Five of these bolts in each generator, 1,500 a year, clamp two cast aluminium end plates (yield 165 MPa) onto an aluminium shell. The head sits in a counterbore 28 mm wide and 12 mm deep and may not stand out of it, because a guard closes flat over the plate; from the counterbore's floor the bolt runs through 13.5 mm holes and a 13 mm channel to the rear plate's face, 240 mm away, where an M12 lock nut 14 mm high, with a 26 mm flange against the plate, grips the thread at its outer end. The bolt is drawn up to 21 kN, but the shell grows more than steel does, so the pull varies from 12 kN at -25 °C to 48 kN when the machine trips from heat.

The soft casting under the head decides its shape. A plain 18 mm head on a 13.5 mm hole would press with 48 kN / 111 mm² = 431 MPa and sink in. The 26 mm flange brings that down to 124 MPa, under the 165 MPa yield, and still has 1 mm of room all round in the counterbore.

Flange and head together are 12 mm high, so they end flush with the plate. A 10 mm hexagon socket, 6 mm deep, lets a key turn the bolt from the front.

The length is 240 + 14 = 254 mm, flush with the nut. A stock 250 mm bolt would end 4 mm short, just where the nut grips.

Cold heading and thread rolling suit 1,500 a year. 23MnB4 is then hardened to class 10.9: 48 kN on the thread's 84.3 mm² is 569 MPa, against a proof stress of 830.

The part in build123d (millimetres):

```python
"""Tie bolt."""

from build123d import *

HOUSING_LENGTH = 226
DRIVE_RIM, REAR_RIM = 18, 8
DRIVE_JOINT, REAR_JOINT = HOUSING_LENGTH / 2, -HOUSING_LENGTH / 2
DRIVE_FACE, REAR_FACE = DRIVE_JOINT + DRIVE_RIM, REAR_JOINT - REAR_RIM
BROKEN = 0.5
BOLT_D = 12
BOLT_HEAD_D = 18
BOLT_HEAD_EDGE = 1
BOLT_POINT = 1
BOLT_NECK = 0.6
BOLT_SOCKET, BOLT_SOCKET_DEPTH = 10, 6  # ISO 4762
BOLT_FLANGE, BOLT_FLANGE_RIM = 3, 2  # the head's flange, as wide as the nut's
NUT_HEIGHT = 14
FLANGE_D = 26
TIE_LENGTH = DRIVE_FACE - BOLT_D - REAR_FACE + NUT_HEIGHT


def half_section(points):
    """The outline of a round piece: (r, z), or (r, z, radius) at a rounded corner."""
    with BuildSketch(Plane.XZ) as outline:
        with BuildLine():
            Polyline(*[corner[:2] for corner in points], close=True)
        make_face()
        for r, z, radius in [corner for corner in points if len(corner) == 3]:
            fillet(outline.vertices().sort_by_distance((r, z))[0], radius)
    return outline.sketch


def tie_outline(length):
    """(r, z) of a tie bolt, from its point to its head."""
    r, head = BOLT_D / 2, BOLT_HEAD_D / 2
    return [(0, -length), (r - BOLT_POINT, -length), (r, BOLT_POINT - length), (r, 0, BOLT_NECK), (FLANGE_D / 2, 0),
            (FLANGE_D / 2, BOLT_FLANGE_RIM, BROKEN), (head, BOLT_FLANGE, BOLT_NECK), (head, BOLT_D, BOLT_HEAD_EDGE), (0, BOLT_D)]


length = TIE_LENGTH

with BuildPart() as bolt:
    revolve(half_section(tie_outline(length)), Axis.Z)
    with BuildSketch(Plane.XY.offset(BOLT_D)):
        RegularPolygon(BOLT_SOCKET / 2, 6, major_radius=False)
    extrude(amount=-BOLT_SOCKET_DEPTH, mode=Mode.SUBTRACT)

result = bolt.part
```
